- Swivel gear of a robot's wrist, fixed to the link that it turns.
- Heights count from the link's seat, a flat of 57 mm diameter.
- The link has a hexagonal boss, 40 mm across flats and 3 mm high, and a 29.97 mm shaft through its middle.
- Four pinions mesh with it: 20 teeth, module 0.5, 20° pressure angle, addendum 0.85 modules, thinned by 0.02 mm, at 35 mm centres, from 0.5 to 5.5 mm. Ratio 6:1.
- The motors' faces hang at 7 mm, over the teeth. They reach in to a 30 mm radius.
- The underside of the housing that holds the motors lies at 8 mm, over the rest of the gear. In the middle it has a 36.9 mm bore for the bearing, open below.
- A bearing 30 x 37 x 4 begins at 9 mm. An upward push of 27 N on the link must reach its inner ring, whose face ends at 32.2 mm diameter.
- Torque: up to 2.8 N m, shared by the pinions.
- The pinions are nylon, and centres may come out up to 0.2 mm too close. Two gears a year.

Each pinion passes only 2.8/(4 × 0.03) = 23 N, so nylon teeth do, and at two a year sintering beats cutting. The ratio gives 120 teeth.

The teeth are stubs with an addendum of 0.85 modules, and are thinned by 0.13 mm. The tips then clear the roots by (1.25 − 0.85) × 0.5 = 0.2 mm, just enough for centres that come out too close. The backlash is just enough too: 0.2 mm takes 2 × 0.2 × tan 20° = 0.146 mm of it, and gear and pinion have 0.13 + 0.02 = 0.15 mm. With the gear's teeth thinned by only 0.12 mm they would have 0.14 mm, and bind. A 6 mm face covers the 5 mm pinions with 0.5 mm to spare at each side.

A hexagonal recess, 40.2 mm across and 3.2 mm deep, fits over the link's boss and backs up the screws against the torque. Six 2.2 mm screws on a 25.5 mm radius hold the gear down. Should their grip slip, they take the torque first: they have 0.15 mm of play in their 2.5 mm holes, while the hexagon turns 0.5°, or 0.22 mm at that radius, before it bears. That is 2.8/(6 × 0.0255) = 18 N a screw, which they stand. Their heads are sunk 2.5 mm deep because the housing passes 2 mm above the gear, and heads 1.8 mm high would clear it by only 0.2 mm.

In the middle a collar rises to 9 mm and narrows to 32.2 mm, so it carries the 27 N into the inner ring and doesn't rub on the outer one.

The part in CadQuery (millimetres):

```python
"""Gear A."""

from math import acos, cos, degrees, pi, radians, sin, tan
import cadquery as cq

MODULE = 0.5
WRIST_THIN = 0.13  # with the pinions' 0.02, leaves backlash when the centres are 0.2 too close
STUB = 0.85  # addendum of the teeth, in modules: the tips clear the roots by 0.2
GEAR_TEETH = 120
GEAR_B = 6
BIG = (30, 37, 4)
J4_BEARINGS = (59.5, 76)
GEAR_A_Z, HEX_A, HEX_A_H, GEAR_SCREW_R = 50.5, 40, 3, 25.5
CLEAR = {2.2: 2.5, 2.5: 2.9, 2.9: 3.4, 3: 3.4, 4: 4.5, 5: 5.5, 6: 6.6}


def polar(r, angle):
    return r * cos(radians(angle)), r * sin(radians(angle))


def toothed(module, teeth, thin, addendum=1):
    """Outline of involute teeth at 20 degrees, the first one centred on +x."""
    pitch = module * teeth / 2
    base, tip, root = pitch * cos(radians(20)), pitch + addendum * module, pitch - 1.25 * module
    roll = lambda r: tan(acos(base / r)) - acos(base / r)
    half = lambda r: degrees((pi * module / 2 - thin) / (2 * pitch) + roll(pitch) - roll(r))
    middle, step = (root + tip) / 2, 360 / teeth
    wire = cq.Workplane("XY").moveTo(*polar(root, -half(root)))
    for k in range(teeth):
        at = lambda r, way: polar(r, k * step + way * half(r))
        wire = (
            wire.threePointArc(at(middle, -1), at(tip, -1))
            .threePointArc(at(tip, 0), at(tip, 1))
            .threePointArc(at(middle, 1), at(root, 1))
            .threePointArc(polar(root, (k + 0.5) * step), polar(root, (k + 1) * step - half(root)))
        )
    return wire.close()


def shoulder(size):
    """Outside diameter of a ball bearing's inner ring."""
    return size[0] + 0.32 * (size[1] - size[0])


GEAR_GRIP = 3.5  # under the screws' heads
GEAR_A_SCREWS = [polar(GEAR_SCREW_R, 30 + 60 * k) for k in range(6)]

top = J4_BEARINGS[0] - GEAR_A_Z
hub = (
    cq.Workplane("XZ")
    .polyline([(0, 0), (18, 0), (18, top - 1.6), (shoulder(BIG) / 2, top - 0.6), (shoulder(BIG) / 2, top), (0, top)])
    .close()
    .revolve(360, (0, 0), (0, 1))
)
bore = cq.Workplane("XY").circle(BIG[0] / 2 + 0.1).extrude(top)
hexagon = cq.Workplane("XY").polygon(6, (HEX_A + 0.2) / cos(radians(30))).extrude(HEX_A_H + 0.2)

gear = (
    toothed(MODULE, GEAR_TEETH, WRIST_THIN, addendum=STUB)
    .extrude(GEAR_B)
    .union(hub)
    .cut(bore)
    .cut(hexagon)
    .copyWorkplane(cq.Workplane("XY", origin=(0, 0, GEAR_B)))
    .pushPoints(GEAR_A_SCREWS)
    .cboreHole(CLEAR[2.2], 4.8, GEAR_B - GEAR_GRIP)
)

result = gear
```
